- Tightens the cable gland of a plug for lighting trunking; the installer runs it on by hand and finishes with a spanner.
- It screws on to a plastic tube with an M20 x 1.5 male thread, 11.3 mm long. The datum is the tube's open end.
- Twelve gripping fingers stand 3.5 mm out of the tube, on a circle 15.7 mm in outside diameter, with a 0.3 mm chamfer round their tips. The nut must press their tips inward by at least 2.0 mm on each side.
- Cable up to 11 mm passes through.
- The fingers must not be crushed by overtightening.
- The plug's housing begins 13.5 mm behind the datum.
- Glow wire 650 °C; 100,000 a year.

A cone inside the nut does the gripping. It narrows from 16.6 to 11.2 mm over 2.8 mm, so it takes the fingertips at 15.7 mm and can press them in by 2.2 mm a side.

The thread ends at a shoulder. From first touch on the fingers, the nut can advance about 2.7 mm, or 1.8 turns, and then this shoulder meets the tube's end. On a 7 mm cable that hard stop protects the fingers. A thicker cable stops the nut earlier, so overtightening is to be tested there. Five turns of thread are already engaged when the cone first touches.

I mould it in PA6 V0, with an unscrewing core for thread and cone. The wall over the thread is 1.8 mm just above the hexagon and 1.7 mm at the shoulder.

For the spanner there is a hexagon, 24 mm across flats and 4.5 mm high. Six ribs carry its corners on up the dome and give the fingers a hold. The mouth is 11.2 mm, with its outer edge chamfered to spare the cable.

The model, in CadQuery:

```python
"""Gland nut. Z = 0 is its threaded end, and Z rises to the cable's mouth; with the nut run home, the tube's open end lies at Z = 10.5.

THREAD_END and NUT_X are places along the plug: the tube's open end, and the nut's threaded end 3 mm short of home.
"""

import math
import cadquery as cq

DRAFT = 1
THREAD_D = 20
THREAD_END = 102.5
NUT_X, NUT_LENGTH, NUT_AF, NUT_CORNER_R, NUT_COLLAR, NUT_DOME, NUT_ROUND = 95, 15.2, 24, 4, 4.5, 23.7, 5
NUT_RIB, NUT_RIB_D, NUT_RIB_END = 2.2, 26.3, 11.4
NUT_TRAVEL, CONE_D, CONE_LENGTH = 3, 16.6, 2.8
NUT_SHOULDER = THREAD_END - NUT_X + NUT_TRAVEL
CABLE_D = 11


def turned(profile):
    """A solid about Z from (radius, height) corners."""
    return cq.Workplane("XZ").polyline(profile).close().revolve(360, (0, 0, 0), (0, 1, 0))


def make_gland_nut():
    shoulder, mouth, thread = NUT_SHOULDER, CABLE_D / 2 + 0.1, THREAD_D / 2

    dome = [(0, 0), (NUT_DOME / 2, 0), (NUT_DOME / 2 - 0.2, NUT_LENGTH), (0, NUT_LENGTH)]
    nut = turned(dome).edges(">Z").fillet(NUT_ROUND)

    corner = NUT_AF / 2 / math.cos(math.radians(30))
    angles = [math.radians(30 + 60 * i) for i in range(6)]
    points = [(corner * math.cos(a), corner * math.sin(a)) for a in angles]
    hexagon = cq.Sketch().polygon(points + points[:1]).vertices().fillet(NUT_CORNER_R)
    nut = nut.union(cq.Workplane("XY").placeSketch(hexagon).extrude(NUT_COLLAR, taper=DRAFT))

    rib = (
        cq.Workplane("XY", origin=(0, 0, NUT_COLLAR))
        .moveTo((thread + NUT_RIB_D / 2) / 2, 0)
        .rect(NUT_RIB_D / 2 - thread, NUT_RIB)
        .extrude(NUT_RIB_END - NUT_COLLAR, taper=DRAFT)
        .edges(cq.selectors.BoxSelector(
            (thread + 1, -NUT_RIB, NUT_COLLAR + 1), (NUT_RIB_D, NUT_RIB, NUT_RIB_END + 1)))
        .fillet(NUT_RIB / 2 - 0.2)
    )
    for i in range(6):
        nut = nut.union(rib.rotate((0, 0, 0), (0, 0, 1), 30 + 60 * i))

    bore = [(0, 0), (thread + 0.5, 0), (thread, 0.6), (thread, shoulder), (CONE_D / 2, shoulder), (mouth, shoulder + CONE_LENGTH),
            (mouth, NUT_LENGTH - 0.5), (mouth + 0.5, NUT_LENGTH), (0, NUT_LENGTH)]
    return nut.cut(turned(bore))


result = make_gland_nut()
```
